Design the structure that holds a small robot's top deck 30 mm above its middle deck and presents the power switch and charging socket to the rear. With the middle deck's centre as datum, x across and y rearwards, both decks have holes for 2.9 × 13 mm tapping screws at (±43.5, −22) and (±43.5, 69); the decks are 3 mm thick. Between them lies a cell holder covering x −37.5 to 3.5 and y −18.5 to 58.5, and screw heads 5.5 mm wide sit at (±30, 72.5). The rocker switch snaps into a keyed 20 mm hole in a 2.4 mm wall, with a bezel of 23 mm. The socket has an M8 neck with flats 7.3 mm apart and suits the same wall. The top deck carries 3 N besides its own weight, and fingers push on the switch. One is needed for each of 150 robots a year.

Four loose posts and a switch plate would be five pieces to line up. Printed in PETG as one frame, they place each other, and no mould is needed for 150 a year.

The posts are hexagons 7 mm across flats with 2.3 mm pilot holes, in which the screws cut their own thread. Rails of 6 × 5 mm join their feet along both sides and across the rear. They pass 3 mm outside the cell holder at the side and 3.5 mm behind it, and miss the screw heads by 1.75 mm.

The wall stands on the rear rail and backs onto a flat of the left post, which steadies it when the switch is pushed. It is 2.4 mm thick, as both bought parts ask. The frame prints standing on its rails, so the 20 mm hole has a pitched top that needs no support and lies hidden under the bezel. The socket's hole has two flats, 7.5 mm apart, against turning.

CAD program (OpenSCAD, mm):

```openscad
// Post frame. The four upper posts, tied at their feet by a rail along each side and one across the rear.

$fn = 96;
eps = 0.01;

STOREY = 30;
POST_AF = 7;
HIGH_POST_X = 43.5;
HIGH_POST_YS = [-22, 69];
RAIL_W = 6;
RAIL_H = 5;
RAIL_Y = 65;
SLOT_PLAY = 0.3;
PILOT_D = 2.3;
PILOT_CHAMFER = 0.4;
// on the rear rail, for the switch and the charging socket
WALL_T = 2.4;
WALL_H = 19;
WALL_X = 2.5;
WALL_R = 3;
WALL_Y = HIGH_POST_YS[1] - POST_AF / 2;  // its outer face
SWITCH_AT = [27.5, 17];  // across and over the middle deck
SWITCH_HOLE = 20;  // a round rocker's standard hole
SWITCH_RIM = 2.8;
SWITCH_KEY_W = 2;
SWITCH_KEY_H = 0.7;
CHARGE_AT = [9.5, 12];
CHARGE_NECK = 8;
CHARGE_FLATS = 7.3;
CHARGE_PLAY = 0.2;
HIGH_POSTS = [for (side = [-1, 1], y = HIGH_POST_YS) [side * HIGH_POST_X, y]];


module outline_switch_wall() {
    r = SWITCH_HOLE / 2;
    end = HIGH_POST_X + POST_AF / 2 * tan(30);  // it ends on the left post's flat, which carries its top
    roof = r * sqrt(2);
    flat = r + 0.3;  // under the bezel the hole's top is pitched
    key_w = SWITCH_KEY_W + SLOT_PLAY;
    key_h = r + SWITCH_KEY_H;

    difference() {
        union() {
            hull() {
                translate([WALL_X, 0]) square([end - WALL_X, 1]);
                translate([end - 1, 0]) square([1, WALL_H]);
                translate([WALL_X + WALL_R, WALL_H - WALL_R]) circle(WALL_R);
            }
            translate([SWITCH_AT[0], 0])
                square([end - SWITCH_AT[0], SWITCH_AT[1] + r + SWITCH_RIM]);
            translate(SWITCH_AT) circle(r + SWITCH_RIM);
        }
        translate(SWITCH_AT) {
            circle(r);
            polygon([
                [0, 0],
                [roof / 2, roof / 2],
                [roof - flat, flat],
                [flat - roof, flat],
                [-roof / 2, roof / 2]
            ]);
            translate([-key_w / 2, -key_h]) square([key_w, key_h]);
        }
        translate(CHARGE_AT)
            rotate(90)
                flatted(CHARGE_NECK + CHARGE_PLAY, CHARGE_FLATS + CHARGE_PLAY);
    }
}


module flatted(d, across) {
    intersection() {
        circle(d = d);
        square([across, d + 1], center = true);
    }
}


module rails() {
    front = HIGH_POST_YS[0];
    rear = HIGH_POST_YS[1];
    linear_extrude(RAIL_H) {
        for (side = [-1, 1])
            translate([side * HIGH_POST_X, (front + rear) / 2])
                square([RAIL_W, rear - front], center = true);
        translate([0, RAIL_Y])
            square([2 * HIGH_POST_X, RAIL_W], center = true);
    }
}


// a through hole, chamfered at both ends
module pilot() {
    r = PILOT_D / 2;
    c = PILOT_CHAMFER;
    rotate_extrude()
        polygon([
            [0, -eps],
            [r + c + eps, -eps],
            [r, c],
            [r, STOREY - c],
            [r + c + eps, STOREY + eps],
            [0, STOREY + eps]
        ]);
}


union() {
    difference() {
        union() {
            rails();
            for (p = HIGH_POSTS)
                translate(p)
                    linear_extrude(STOREY)
                        circle(POST_AF / 2 / cos(30), $fn = 6);
        }
        for (p = HIGH_POSTS)
            translate(p) pilot();
    }
    translate([0, WALL_Y, 0])
        rotate([90, 0, 0])
            linear_extrude(WALL_T)
                outline_switch_wall();
}
```
